- Turns the toothed wheel that pulls steel strap tight; a ratchet at its other end drives it.
- Datum: the middle of the feed wheel, minus towards the near end.
- Feed wheel: 14.5 mm wide, hexagon hole 15 mm across flats. Ratchet: 12 mm wide, same hole, centred at 47.3.
- Needle bearings without inner rings: bore 12, 10 wide, at -14.8; bore 18, 12 wide, at 20.
- The handle's fork swings on the shaft on both sides of the ratchet: bore 18 on the near cheek, 12 on the far one, out to 57.5.
- End washers, bore 12.1 and 5.5 thick, start at -20.4 and 57.7. Each has a Ø3 cross hole 2.3 mm from its inner face.
- Wheel and both bearings are in place before the shaft goes in from the far side.
- Loads: 10.8 kN across the wheel, 3.7 kN across the ratchet, 105 N·m of torque at worst.
- 2,000 a year.

Both bearings run straight on the shaft, so it needs hard, ground journals over a tough core: 16MnCr5, turned, milled, case-hardened and ground.

It goes in from the far side, so the diameters fall towards the near end: 18 mm, the wheel's hexagon, 13.6, then 12. The hexagons are 14.85 mm across flats, and their 17.1 mm corners pass through the 18 mm bearing. Chamfers of 1.6 mm lead them into wheel and ratchet. Beyond the large bearing the shaft is 17.95 mm, so that the fork slides on; the far end drops to 11.95.

The near journal carries 6.2 kN from the wheel and 2.9 kN from the overhung ratchet. With the wheel's load taken at a point, that bends the hexagon under it at 9,100 x 14.8/341 = 395 MPa at most. Where the hexagon begins, torque gives 105,000/616 = 170 MPa of shear.

Cross holes at both ends take the washers' pins. The shaft is 89 mm long.

CAD program (FreeCAD, mm):

```python
"""Feed shaft. z points to the near end, against the brief's datum, and the middle of the feed wheel is at z = 13.5."""

import math

import FreeCAD as App
import Part
from FreeCAD import Vector

BACK = 20
SLIDEWAY = 27
MID = -SLIDEWAY / 2  # the middle of the strap
GAP = 0.3
COVER_EAR, FRAME_EAR = -23, 13  # the tool's ears, which carry the arm that holds both bearings
NEAR_IN = COVER_EAR - GAP
NEAR_OUT = NEAR_IN - 10
RUN = 0.05
WHEEL_W = 14.5
FEED_D, FEED_COLLAR_D, FEED_END_D, FEED_HEX, HEX_PLAY, FEED_CENTRE = 18, 13.6, 12, 15, 0.15, 2.2
HEX_LEAD, RACE_LEAD = 1.6, 0.4
WASHER_T = 5.5
WASHER_PIN = 2.3
CROSS_PIN_D = 3
SHIM_T = 0.5
RATCHET_W = 12
BRACKET_T = 3
BRACKET_W = 21
BRACKET_Y = BACK + GAP + BRACKET_T
FORK_OUT = 20.4
RATCHET_Y = BRACKET_Y + BRACKET_W / 2
NEAR_WASHER, FAR_WASHER = NEAR_OUT - SHIM_T - 0.1, RATCHET_Y + FORK_OUT / 2 + 0.2
WHEEL_HEX, RATCHET_HEX = (MID - WHEEL_W / 2, MID + WHEEL_W / 2 + 0.1), (RATCHET_Y - RATCHET_W / 2, RATCHET_Y + RATCHET_W / 2)
FEED_STEPS = [(FEED_END_D, NEAR_WASHER - WASHER_T), (FEED_COLLAR_D, NEAR_IN + GAP), (FEED_D, WHEEL_HEX[0]), (FEED_D - RUN, FRAME_EAR + 1), (FEED_END_D - RUN, RATCHET_HEX[1])]
FEED_END, CROSS_PINS = FAR_WASHER + WASHER_T, (NEAR_WASHER - WASHER_PIN, FAR_WASHER + WASHER_PIN)


def shoulder(shaft, y):
    circles = [e for e in shaft.Edges if isinstance(e.Curve, Part.Circle) and abs(e.Curve.Center.z + y) < 0.01]
    return max(circles, key=lambda e: e.Curve.Radius)


steps = []
for (d, start), end in zip(FEED_STEPS, [y for _, y in FEED_STEPS[1:]] + [FEED_END]):
    steps.append(Part.makeCylinder(d / 2, end - start, Vector(0, 0, -end)))

shaft = steps[0].multiFuse(steps[1:])
shaft = shaft.makeChamfer(0.5, [shoulder(shaft, y) for y in (FEED_STEPS[0][1], FEED_END)])
shaft = shaft.makeChamfer(HEX_LEAD, [shoulder(shaft, y) for y in (WHEEL_HEX[0], RATCHET_HEX[1])])
hex_r = (FEED_HEX - HEX_PLAY) / 2 / math.cos(math.pi / 6)
for start, end in (WHEEL_HEX, RATCHET_HEX):
    corners = [
        Vector(hex_r * math.cos(i * math.pi / 3), hex_r * math.sin(i * math.pi / 3), -end)
        for i in range(6)
    ]
    hexagon = Part.Face(Part.makePolygon(corners + corners[:1])).extrude(Vector(0, 0, end - start))
    shaft = shaft.cut(Part.makeCylinder(FEED_D, end - start, Vector(0, 0, -end)).cut(hexagon))
shaft = shaft.makeChamfer(RACE_LEAD, [shoulder(shaft, WHEEL_HEX[1])])
for y in CROSS_PINS:
    shaft = shaft.cut(Part.makeCylinder(CROSS_PIN_D / 2, 2 * FEED_D, Vector(-FEED_D, 0, -y), Vector(1, 0, 0)))
shaft = shaft.cut(
    Part.makeCone(0, FEED_CENTRE, FEED_CENTRE, Vector(0, 0, WASHER_T - NEAR_WASHER - FEED_CENTRE))
)

result = shaft
Part.show(result)
```
